We need a seal for the lid of an outdoor electronics box. Rain and spray must stay out, and the lid comes off now and then for service.

The lid is a flat 6 mm aluminium plate. It closes metal to metal on a frame, so the seal doesn't set its height. The frame's opening is 407 x 166 mm with 6 mm corner radii. Round the opening runs a rebate 4 mm wide and 1.2 mm deep, open on the inner side. Eight M4 screws stand outside it, up to 130 mm apart along the sides and 182 mm across the ends.

Quantity: 50 a year.

The lid bottoms on metal, so the rebate's 1.2 mm depth sets the squeeze. A solid rubber sheet 1.5 mm thick would be pressed by 0.3 mm, a fifth. That is too stiff for screws 182 mm apart: at 60 Shore A it pushes back with about 2 N/mm², or 7 N on each millimetre of the ring, and midway across an end the lid bows up by about 0.2 mm. The 0.1 mm of squeeze that is left is less than a sheet's usual tolerance in thickness, so a solid ring can leak there. I therefore chose soft closed-cell EPDM sponge, 2 mm thick. Pressed by 0.8 mm, two fifths, it pushes back with only about 0.1 N/mm², or 0.35 N on each millimetre, and the lid bows by about 0.05 mm. The 0.75 mm of squeeze that is left is more than a sponge sheet's usual tolerance.

The ring is 3.5 mm wide and lies 0.2 mm inside the rebate's outer wall, which leaves 0.3 mm on the inner side. Sponge gives in its cells when pressed and spreads little, so that room is enough. Solid rubber doesn't shrink when pressed; it spreads. A solid ring of this width would grow to about 3.5 x 1.5 / 1.2 = 4.4 mm and bulge slightly into the opening, where nothing stops it.

EPDM stands weather and ozone. I cut the ring in one piece from sheet: it has no joint to leak, and 50 a year would not repay a mould. Its corners follow the rebate's, with an outer radius of 9.8 mm.

The model, in build123d:

```python
"""Lid gasket."""

from build123d import *

BOX_X0 = -221
BOX_X1 = 206
BOX_Y = 95
GASKET_W = 3.5
GASKET_T = 2  # closed-cell sponge, before the lid presses it to the rebate's 1.2
REBATE_W = 4


def outline(*points, on=Plane.XY):
    """A polygon from corners (x, y) or (x, y, radius), anticlockwise."""
    with BuildSketch(on) as shape:
        with BuildLine():
            Polyline(*[p[:2] for p in points], close=True)
        make_face()
        for x, y, r in (p for p in points if len(p) > 2):
            fillet(shape.vertices().sort_by_distance((x, y, 0))[0], r)
    return shape.sketch


def pad(x0, x1, y0, y1, r=0, on=Plane.XY):
    """A rectangle between its sides, with round corners."""
    return outline(*[(*p, r) if r else p for p in ((x0, y0), (x1, y0), (x1, y1), (x0, y1))], on=on)


def lid_opening(grown=0, on=Plane.XY):
    return pad(BOX_X0 + 10 - grown, BOX_X1 - 10 + grown, 12 - BOX_Y - grown, BOX_Y - 12 + grown, 6 + grown, on)


with BuildPart() as gasket:
    with BuildSketch():
        add(lid_opening(REBATE_W - 0.2))
        add(lid_opening(REBATE_W - 0.2 - GASKET_W), mode=Mode.SUBTRACT)
    extrude(amount=GASKET_T)

result = gasket.part
```
